Each of a gripper's two fingers swings on a pin held between two steel side plates.

1. The side plates' outer faces are 32 mm apart and their inner faces 26 mm. Both have a 5 mm hole in line.
2. The finger between them is 25.6 mm wide, with a 5 mm bore, and swings about 12° at every grip.
3. The two pins are parallel, 18 mm apart.
4. The finger loads its pin with 260 N across the axis: 110 N from the pad and 150 N from the drive.
5. The pin must come out with hand tools when a finger is changed, and must not work loose.
6. It runs without regular oiling, in warm, damp air near the mould.

Make 800 a year.

A headed pin with a snap ring goes in from one side and comes out again without a press. The shank is 4.96 mm, a running fit in the 5 mm holes.

The head is 8 mm across and 1.5 mm high. From its underside to the groove is 32.2 mm, which leaves 0.2 mm of play over the plates. The groove is 4 mm in diameter and 0.75 mm wide, for a standard 4 mm E-clip. Heads and clips both fit within the 18 mm spacing.

With 260 N spread over the finger's width, the bending moment in the middle is about 1,050 N·mm, and the stress 88 MPa. The 303 stainless carries that, resists the damp and turns well from bar. The tip has a small chamfer, so that it finds the second plate.

The part in OpenSCAD (millimetres):

```openscad
// Finger pin.

$fn = 96;

NOSE_W = 26;
CHEEK_T = 3;
CHEEK_Y = NOSE_W / 2 + CHEEK_T;
FINGER_PIN = 5;

// A body of revolution about z through corners [diameter, z].
module spun(profile) {
    rotate_extrude()
        polygon([for (p = profile) [p[0] / 2, p[1]]]);
}

module finger_pin() {
    d = FINGER_PIN - 0.04;
    grip = 2 * CHEEK_Y + 0.2;
    spun([
        [0, 1.5], [7, 1.5], [8, 1], [8, 0],
        [d, 0], [d, -grip],
        [4, -grip], [4, -grip - 0.75],
        [d, -grip - 0.75], [d, -grip - 1.7],
        [d - 0.6, -grip - 2], [0, -grip - 2]
    ]);
}

finger_pin();
```
